Right-hand frame plate of a breaker mechanism, inner face 36 mm from the middle; 3,000 yearly. Positions: (depth behind cover, height above cradle base).

Bores: 22 (54,130); 16 (80,313); 12 (84,178), (102,313); 8 (46,250); 6 (37.9,303); 5.1 (21,165).
Fixed pins pointing outward: 10 (80.4,157.3), (118.4,248.5); 6 (110,100), (112,160), (72,228); 5 (75,99.5); 3 (92.8,119.9). Inward: 3 (70,292), (138,232), (101.1,203).
Cross members: M5 (30,63), (34.3,223.6), (132,337), (111,65), (135,65); M4 (18,319), (31,319). Face plate: depth 20–23, tabs at heights 246–258 and 299–309.
Outside: earth M6 (142,77); relay M3 (51,65), (89,65).

A 20 mm shaft with welded arms enters from the rear to (128,280). A paddle crosses at depth 112–121, above height 317. A shelf lies at height 326, back to depth 110. The housing's face is at depth 150, with 4.8 screws 56 from the middle at heights 125, 208 and 337. The charged spring lifts the (84,178) shaft with 2.3 kN here.

Some thirty holes must keep their places to one another, so they are cut in one laser setting from 4 mm S355, and the pivots are then reamed. At the most loaded bore, 2.3 kN over 12 × 4 mm is 48 MPa.

The plate must stand on the housing, so three feet, each 22 mm high, are bent outward to lie flat on its face. Windows cut round them free the bends, which have a 4 mm inside radius. Each foot has a hole for its 4.8 mm screw.

The 20 mm shaft carries welded arms and can't be threaded through a bore, so it gets a slot open to the rear. The top edge drops to height 326 ahead of depth 122.5, which lets the shelf lie across, and a notch there passes the paddle.

Cross-member screws are countersunk in the outer face. Holes for riveted pins are countersunk on the side away from the pin, so the spun heads finish flush.

CAD program (build123d, mm):

```python
"""Right plate."""

from math import acos, atan2, cos, degrees, dist, radians, sin, tan
from build123d import *

ADD = Mode.ADD
CUT = Mode.SUBTRACT
ORIGIN, BOTH = (0, 0), (-1, 1)


def polar(centre, radius, angle):
    return centre[0] + radius * cos(radians(angle)), centre[1] + radius * sin(radians(angle))


def heading(start, end):
    return degrees(atan2(end[1] - start[1], end[0] - start[0]))


def swung(point, centre, angle):
    return polar(centre, dist(point, centre), heading(centre, point) + angle)


def meet(a, reach_a, b, reach_b, hand):
    """Where a link from a meets a link from b: left (1) or right (-1) of the line from a to b."""
    span = dist(a, b)
    return polar(a, reach_a, heading(a, b) + hand * degrees(acos((reach_a**2 + span**2 - reach_b**2) / (2 * reach_a * span))))


RIVET_HEAD = 1
CLEAR = {3: 3.4, 4: 4.5, 5: 5.5, 6: 6.6, 8: 9, 10: 11, 2.9: 3.2, 3.5: 4, 4.2: 4.6, 4.8: 5.3}
NEEDLE_BEARING_OD = 16
BUTTON_Z = 279.5
SOCKET_AT = (-57, 87.5)
CASE_Y = 150
SCREW_RIBS = (125, 208, 337)
PLATE_IN, PLATE_T = 36, 4
PLATE_OUT = PLATE_IN + PLATE_T
FLANGE_X = 56
FACE_PLATE_Y, FACE_PLATE_T, FACE_PLATE_TABS = 20, 3, ((246, 258), (299, 309))
CAM_AXIS, LEVER_AXIS, HOOK_AXIS, POLE_AXIS = (54, 130), (84, 178), (46, 250), (128, 280)
TRIP_AXIS, CLOSE_AXIS, FLAG_AXIS = (80, 313), (102, 313), (21, 165)
SPRING_Y = 123
SEAT_Z = 73
SEAT_T = 16
SEAT_SCREWS = [(SPRING_Y + s * 12, SEAT_Z - SEAT_T / 2) for s in BOTH]
POLE_SHAFT_D = 20
POLE_ARM = 34
POLE_SWING = 50
TOGGLE_ARM_ANGLE = 205
TOGGLE_TOP, TOGGLE_TOP_CLOSED = (polar(POLE_AXIS, POLE_ARM, TOGGLE_ARM_ANGLE - a) for a in (0, POLE_SWING))
LOWER_LINK, UPPER_LINK, HOOK_ARM, HOOK_RIM, HOOK_SWING, HOOK_OVERRUN = 34, 46, 52, 44, 36, 3
ANCHOR_SET = meet(HOOK_AXIS, HOOK_ARM, TOGGLE_TOP_CLOSED, LOWER_LINK + UPPER_LINK - 0.55, -1)
KNEE_CLOSED = meet(ANCHOR_SET, LOWER_LINK, TOGGLE_TOP_CLOSED, UPPER_LINK, 1)  # 4.6 past dead centre
KNEE_STOP_SET = polar(polar(ANCHOR_SET, 22, heading(ANCHOR_SET, KNEE_CLOSED)), 13.05, heading(ANCHOR_SET, KNEE_CLOSED) + 90)
ANCHOR, KNEE_STOP = (swung(p, HOOK_AXIS, -HOOK_SWING) for p in (ANCHOR_SET, KNEE_STOP_SET))
HOOK_FALLEN = heading(HOOK_AXIS, ANCHOR) - HOOK_OVERRUN
NOTCH_ANGLE = 62
LATCH_ARM = 32
LATCH_ROLLER_SET = polar(HOOK_AXIS, HOOK_RIM - 1, NOTCH_ANGLE)
LATCH_AXIS = polar(LATCH_ROLLER_SET, LATCH_ARM, NOTCH_ANGLE + 90)
RELEASE_FLAT = 4
CLOSING_TAIL_ANGLE = 78
POSTS = ((30, 63), polar(polar(HOOK_AXIS, 24, HOOK_FALLEN), 16.1, HOOK_FALLEN - 90), (132, 337))  # the second stops the hook
OPEN_STOP = polar(polar(POLE_AXIS, 22, TOGGLE_ARM_ANGLE), 24.55, TOGGLE_ARM_ANGLE + 90)
HOOK_STUD = (70, 292)
LATCH_STUD = (138, 232)
LATCH_STOP = polar(polar(LEVER_AXIS, 28, CLOSING_TAIL_ANGLE), 11.5, CLOSING_TAIL_ANGLE - 90)
FIRST_TOOTH = -62
PAWL_PIVOT = polar(ORIGIN, 37, -38)
PAWL_STUD = (40, 2)
PAWL_ANGLE = (FIRST_TOOTH + 44.5, FIRST_TOOTH - 8)
PAWL_AXES, PAWL_STUDS = ([polar(CAM_AXIS, dist(ORIGIN, p), heading(ORIGIN, p) + a) for a in PAWL_ANGLE] for p in (PAWL_PIVOT, PAWL_STUD))
HANDLE_STOP = polar(CAM_AXIS, 38, 46)
MOTOR_POSTS = ((110, 100), (112, 160), (72, 228))
RELAY_AT = (70, 65)
RELAY_HOLES = ((-19, 0), (19, 0))
RELAY_SCREWS = [(RELAY_AT[0] + y, RELAY_AT[1] + z) for y, z in RELAY_HOLES]
SHELF_Z = 326
BAR_SCREWS = ((18, 319), (31, 319))
BRACKET_SCREWS = ((64, 190), (64, 270))
RACK_TRAVEL = 50
NUT_AT = (66, SOCKET_AT[1])
BLOCK_SCREWS = ((36, 77), (36, 98))
INDICATOR_AXIS = (143, 93.3)
SLIDE_STUDS = ((17, 120), (17, 228))
STRAP_AT = (142, 77)
GROMMET_AT, GROMMET_D = (62, 240), 7


def side(x):
    return Plane.YZ.offset(x)


def front(y):
    """Its normal points to the front."""
    return Plane.XZ.offset(-y)


def level(z):
    return Plane.XY.offset(z)


def grown(area, by):
    return area[0] - by, area[1] + by, area[2] - by, area[3] + by


def discs(d, *centres, mode=ADD):
    with Locations(*centres):
        Circle(d / 2, mode=mode)


def field(u0, u1, v0, v1, r=0, mode=ADD):
    """A rectangle by its edges; with r it is rounded, up to a slot or a disc."""
    width, height = abs(u1 - u0), abs(v1 - v0)
    with Locations(((u0 + u1) / 2, (v0 + v1) / 2)):
        if r <= 0:
            Rectangle(width, height, mode=mode)
        elif 2 * r < min(width, height) - 0.01:
            RectangleRounded(width, height, r, mode=mode)
        elif abs(width - height) < 0.01:
            Circle(width / 2, mode=mode)
        else:
            SlotOverall(max(width, height), min(width, height), rotation=90 * (height > width), mode=mode)


def outline(*corners, r=0, mode=ADD):
    """A polygon with its corners rounded by r, or by their own third number."""
    points = [c[:2] for c in corners]
    if sum(a[0] * b[1] - a[1] * b[0] for a, b in zip(points, points[1:] + points[:1])) < 0:
        points.reverse()
    shape = Face(Wire.make_polygon(points))
    for corner in corners:
        if radius := corner[2] if len(corner) > 2 else r:
            shape = shape.fillet_2d(radius, [shape.vertices().sort_by_distance((*corner[:2], 0))[0]])
    add(shape, mode=mode)


def web(a, radius_a, b, radius_b, mode=ADD):
    """Two round ends and the tangents between them: an arm, a link or a slot."""
    way, spread = heading(a, b), degrees(acos((radius_a - radius_b) / dist(a, b)))
    a1, a2, b1, b2 = (polar(p, r, way + s * spread) for p, r in ((a, radius_a), (b, radius_b)) for s in BOTH)
    add(Face(Wire([Edge.make_line(a1, b1), Edge.make_three_point_arc(b1, polar(b, radius_b, way), b2),
                   Edge.make_line(b2, a2), Edge.make_three_point_arc(a2, polar(a, -radius_a, way), a1)])), mode=mode)


def folded(thickness, radius, *line):
    """The section of a bent sheet about its middle line, with that inside radius."""
    ways = [heading(a, b) for a, b in zip(line, line[1:])]
    faces = {1: [], -1: []}
    for point, before, after in zip(line, ways[:1] + ways, ways + ways[-1:]):
        bend = (after - before + 180) % 360 - 180
        for hand, corners in faces.items():
            corner = polar(point, thickness / 2 / cos(radians(bend / 2)), before + bend / 2 + 90 * hand)
            corners.append((*corner, 0 if bend == 0 else radius if bend * hand > 0 else radius + thickness))
    outline(*faces[1], *reversed(faces[-1]))


def pegs(plane, d, depth, *centres, draft=0, mode=ADD):
    """Round features from a plane, along its normal (against it for a negative depth), narrowing by the draft."""
    far = d / 2 - abs(depth) * tan(radians(draft))
    with Locations(*[plane.location * Pos(*c, depth / 2) * Rot(180 * (depth < 0), 0, 0) for c in centres]):
        Cone(d / 2, far, abs(depth), mode=mode) if draft else Cylinder(d / 2, abs(depth), mode=mode)


def holes(plane, d, depth, *centres, draft=0):
    pegs(plane, d, depth, *centres, draft=draft, mode=CUT)


def countersunk(plane, thread, depth, *centres):
    """Clearance holes for ISO 10642 heads."""
    holes(plane, CLEAR[thread], depth, *centres)
    holes(plane, 2.24 * thread, 0.62 * thread * depth / abs(depth), *centres, draft=45)


def rivet_heads(plane, d, way, *centres, mode=ADD):
    """The flush head of a tail that is spun over, or its countersink."""
    pegs(plane, d + 2 * RIVET_HEAD, way * RIVET_HEAD, *centres, draft=45, mode=mode)


hand = 1

outer, inner, middle = side(hand * PLATE_OUT), side(hand * PLATE_IN), hand * (PLATE_IN + PLATE_T / 2)
heel = CASE_Y - 2 * PLATE_T - 3
with BuildPart() as plate:
    with BuildSketch(outer):
        outline((10, 54), (CASE_Y, 54), (CASE_Y, SCREW_RIBS[2] + 11, 0), (122.5, SCREW_RIBS[2] + 11), (122.5, SHELF_Z, 0), (10, SHELF_Z, 2), r=4)
        for z in SCREW_RIBS:
            field(heel, CASE_Y + 5, z - 15, z + 15, r=1.5, mode=CUT)
        web(POLE_AXIS, POLE_SHAFT_D / 2, (CASE_Y + 5, POLE_AXIS[1]), POLE_SHAFT_D / 2, CUT)
        for low, high in FACE_PLATE_TABS:
            field(*grown((FACE_PLATE_Y, FACE_PLATE_Y + FACE_PLATE_T, low, high), 0.1), mode=CUT)
        discs(22, CAM_AXIS, mode=CUT)
        discs(NEEDLE_BEARING_OD, TRIP_AXIS, mode=CUT)
        discs(12, LEVER_AXIS, CLOSE_AXIS, mode=CUT)
        discs(10, OPEN_STOP, mode=CUT)
        discs(8, HOOK_AXIS, mode=CUT)
        discs(6, LATCH_AXIS, mode=CUT)
        discs(5.1, FLAG_AXIS, mode=CUT)
        if hand < 0:
            web(NUT_AT, 4.05, (NUT_AT[0] + RACK_TRAVEL, NUT_AT[1]), 4.05, CUT)
            discs(5, *BRACKET_SCREWS, INDICATOR_AXIS, mode=CUT)
            discs(4, *SLIDE_STUDS, mode=CUT)
            discs(GROMMET_D, GROMMET_AT, mode=CUT)
            field(45, 67, 308, SHELF_Z + 5, r=2, mode=CUT)  # the trip paddle's way through
            field(0, FACE_PLATE_Y + 0.5, BUTTON_Z - 15, BUTTON_Z + 15, r=1.5, mode=CUT)
        else:
            discs(10, HANDLE_STOP, mode=CUT)
            discs(6, *MOTOR_POSTS, mode=CUT)
            discs(5, PAWL_AXES[0], mode=CUT)
            discs(6, STRAP_AT, mode=CUT)
            discs(3, *RELAY_SCREWS, mode=CUT)
            field(111.5, 122.5, CLOSE_AXIS[1] + RELEASE_FLAT, SHELF_Z + 5, r=1, mode=CUT)  # the close paddle rests in it
            discs(3, HOOK_STUD, LATCH_STUD, LATCH_STOP, PAWL_STUDS[0], mode=CUT)
    extrude(amount=-hand * PLATE_T)
    for z in SCREW_RIBS:
        with BuildSketch(level(z - 11)):
            folded(PLATE_T, PLATE_T, (middle, heel), (middle, CASE_Y - PLATE_T / 2), (hand * (FLANGE_X + 9), CASE_Y - PLATE_T / 2))
        extrude(amount=22)
    holes(front(CASE_Y), CLEAR[4.8], PLATE_T, *[(hand * FLANGE_X, z) for z in SCREW_RIBS])
    countersunk(outer, 5, -hand * PLATE_T, *POSTS, *SEAT_SCREWS)
    countersunk(outer, 4, -hand * PLATE_T, *BAR_SCREWS)
    rivet_heads(inner, 10, hand, OPEN_STOP, mode=CUT)
    if hand < 0:
        countersunk(inner, 5, -PLATE_T, *BLOCK_SCREWS)
        rivet_heads(inner, 5, -1, INDICATOR_AXIS, mode=CUT)
    else:
        for d, *places in ((10, HANDLE_STOP), (6, *MOTOR_POSTS), (5, PAWL_AXES[0]), (3, PAWL_STUDS[0])):
            rivet_heads(inner, d, 1, *places, mode=CUT)
        rivet_heads(outer, 3, -1, HOOK_STUD, LATCH_STUD, LATCH_STOP, mode=CUT)

result = plate.part
```
